We need the front, roof and floor of a robot's switch cabinet. Its two side walls are 305 mm deep and 980 high, stand 620 apart over the outside, and have their upper front corner cut off 125 deep and 105 high. From the front left bottom corner, a control panel of 290 x 560 mm sits at (175, 482), with a 250 mm wide case and M4 screws on 275 x 545; a temperature controller of 182 x 270 sits at (449, 565), with a 146 x 234 case and screws on 167 x 255. The floor rests on a shelf with four M6 screws on 500 x 210, and passes an 80 mm grommet at (200, 215) and an M32 gland at (115, 190). Warm air needs 70 cm² in the roof, under a hood with four M4 screws on 240 x 90 about (167, 208). Indoors, dusty; 30 a year.

Roof, slope, front and floor follow one another round the side walls, so a single sheet with three bends makes them all. That leaves no seam on the operator's side. The sheet is 1.9 mm DC01, which folds to a 2 mm radius, welds to the walls and is powder-coated.

The two windows are 260 x 530 and 152 x 240 mm. They pass the cases and leave a 15 mm rim under each bezel. The M4 screws need more thread than thin sheet gives, so the rim takes press-in nuts; their 5.4 mm holes are drilled to size after folding, since a nut grips only in a true hole.

The shelf bears the weight, so the floor needs just its four screw holes and the two cable holes. Six slots of 200 x 7 mm in the roof give 83 cm² for the air. All these are laser-cut in the flat.

CAD program (CadQuery, mm):

```python
"""Cabinet shell."""

import cadquery as cq

SIDES = (-1, 1)


def row(count, pitch, middle=0):
    return [middle + (k - (count - 1) / 2) * pitch for k in range(count)]


def four(dx, dy, x=0, y=0):
    return [(x + i * dx, y + j * dy) for j in SIDES for i in SIDES]


T1 = 1.21
T2 = 1.9
T3 = 3.04
T5 = 4.76
BEND_R = {T1: 1.5, T2: 2, T3: 3.5, T5: 6}  # inside radius of a bend
CLEAR = {3: 3.4, 4: 4.5, 5: 5.5, 6: 6.6, 8: 9, 10: 11, 12: 13.5, 20: 22}
CLINCH_D = 5.4  # hole for a self-clinching nut M4
CAB_W = 620
CAB_D = 305
CAB_H = 980
CAB_SLOPE = (125, 105)
FLOOR_SCREWS = four(250, 105, CAB_W / 2, CAB_D / 2)
HARNESS_HOLE, GROMMET_D, GLAND_HOLE, GLAND_D = (200, 215), 80, (115, 190), 32
CNC_AT = (175, 482)
CNC = (290, 560)
HEAT_AT = (449, 565)
HEAT = (182, 270)
BEZEL = 15
CNC_SCREWS = four((CNC[0] - BEZEL) / 2, (CNC[1] - BEZEL) / 2, *CNC_AT)
HEAT_SCREWS = four((HEAT[0] - BEZEL) / 2, (HEAT[1] - BEZEL) / 2, *HEAT_AT)
HOOD_AT = (167, 208)
HOOD_SCREWS = four(120, 45, *HOOD_AT)
ROOF_SLOTS = row(6, 14, HOOD_AT[1])

CAB_LINE = [(CAB_D, CAB_H), (CAB_SLOPE[0], CAB_H), (0, CAB_H - CAB_SLOPE[1]), (0, 0), (CAB_D, 0)]

FRONT = cq.Workplane("XZ")
FLOOR = cq.Workplane("XY")
ROOF = cq.Workplane("XY", origin=(0, 0, CAB_H))

# folded sheet, open at the back and at both sides
shell = (
    cq.Workplane("YZ")
    .polyline(CAB_LINE)
    .close()
    .extrude(CAB_W)
    .edges("|X and (not >Y)")
    .fillet(BEND_R[T2] + T2)
    .faces("+Y or -X or +X")
    .shell(-T2)
)

# front windows and their screws
for at, (w, h) in ((CNC_AT, CNC), (HEAT_AT, HEAT)):
    window = cq.Sketch().rect(w - 2 * BEZEL, h - 2 * BEZEL).vertices().fillet(3)
    shell = shell.copyWorkplane(FRONT).pushPoints([at]).placeSketch(window).cutBlind(-T2)
shell = shell.copyWorkplane(FRONT).pushPoints(CNC_SCREWS + HEAT_SCREWS).circle(CLINCH_D / 2).cutBlind(-T2)

# floor
for points, d in (
    (FLOOR_SCREWS, CLEAR[6]),
    ([HARNESS_HOLE], GROMMET_D),
    ([GLAND_HOLE], GLAND_D + 0.4),
):
    shell = shell.copyWorkplane(FLOOR).pushPoints(points).circle(d / 2).cutBlind(T2)

# roof
shell = (
    shell.copyWorkplane(ROOF)
    .pushPoints(HOOD_SCREWS)
    .circle(CLEAR[4] / 2)
    .cutBlind(-T2)
    .copyWorkplane(ROOF)
    .pushPoints([(HOOD_AT[0], y) for y in ROOF_SLOTS])
    .slot2D(200, 7)
    .cutBlind(-T2)
)

result = shell
```
